This member joins the two feet of a rolling table's base and carries one side of its column. We need 1,000 a year.

Datum: the end face at the column, on the centreline.

- Feet: 38.1 mm square steel tubes, 563.8 mm apart face to face, with tops and undersides level with this part.
- Column: 76.2 x 38.1 mm, welded on top. It covers the first 38.1 mm.
- Gas spring: vertical, 15 mm from the datum. Its 18 mm body dips 19 mm below the top face. Its rod has a 14 mm collar whose shoulder must rest 36.2 mm below the top face, and an M6 stud 8 mm long takes a nut from underneath.
- Water inside the column must drain between 30 and 36.9 mm from the datum.

The column brings 81 Nm of bending in the vertical plane, and the gas spring pushes down with 82 N. Floors are wet-mopped.

Matching the feet makes the base flat, so I take the same stock: 38.1 mm square tube in S235 with a 1.9 mm wall, sawn square, drilled, welded and powder-coated. The lower wall's inner face then lies 36.2 mm down, just where the rod's shoulder has to stand.

The gas spring needs a 20 mm hole in the upper wall, 1 mm clear all round its body, and a 6.6 mm hole below for the stud. The collar cannot pass that one. The large hole is the weak section: 81,000 Nmm / 1,937 mm³ = 42 MPa, even if the column gives no help. S235 yields at 235.

A 5 mm drain goes through both walls at 33 mm, inside the strip allowed. With both ends welded shut against the feet, these holes also vent the tube during welding.

The part in CadQuery (millimetres):

```python
"""Spine. The origin is the middle of the tube, with z up; the datum, its end face at the column, is at x = -281.9."""

import cadquery as cq

TUBE, TUBE_R = 38.1, 2.5  # 1 1/2 inch square
TUBE_WALL = 1.9  # 14 gauge
BASE_L = 640
DRAIN_D, DRAIN_X = 5, 33  # through the spine, from the column's axis
COLUMN_W = 76.2
LIFT_X = 15  # the gas spring, from the column's axis
GAS_HOLE_D, ROD_HOLE_D = 20, 6.6  # the tube dips through the spine's upper wall, and the rod stands on the lower one
SPINE_L = BASE_L - 2 * TUBE
COLUMN_X = COLUMN_W / 2
SPINE_ROD_X, SPINE_DRAIN_X = COLUMN_X + LIFT_X - BASE_L / 2, COLUMN_X + DRAIN_X - BASE_L / 2


def square_bar(length, width, radius):
    return cq.Workplane("XY").box(length, width, width).edges("|X").fillet(radius)


spine = (
    square_bar(SPINE_L, TUBE, TUBE_R)
    .cut(square_bar(SPINE_L, TUBE - 2 * TUBE_WALL, TUBE_R - TUBE_WALL))
    .cut(cq.Workplane("XY").center(SPINE_ROD_X, 0).circle(GAS_HOLE_D / 2).extrude(TUBE))
    .cut(cq.Workplane("XY").center(SPINE_ROD_X, 0).circle(ROD_HOLE_D / 2).extrude(-TUBE))
    .cut(cq.Workplane("XY").center(SPINE_DRAIN_X, 0).circle(DRAIN_D / 2).extrude(TUBE, both=True))
)

result = spine
```
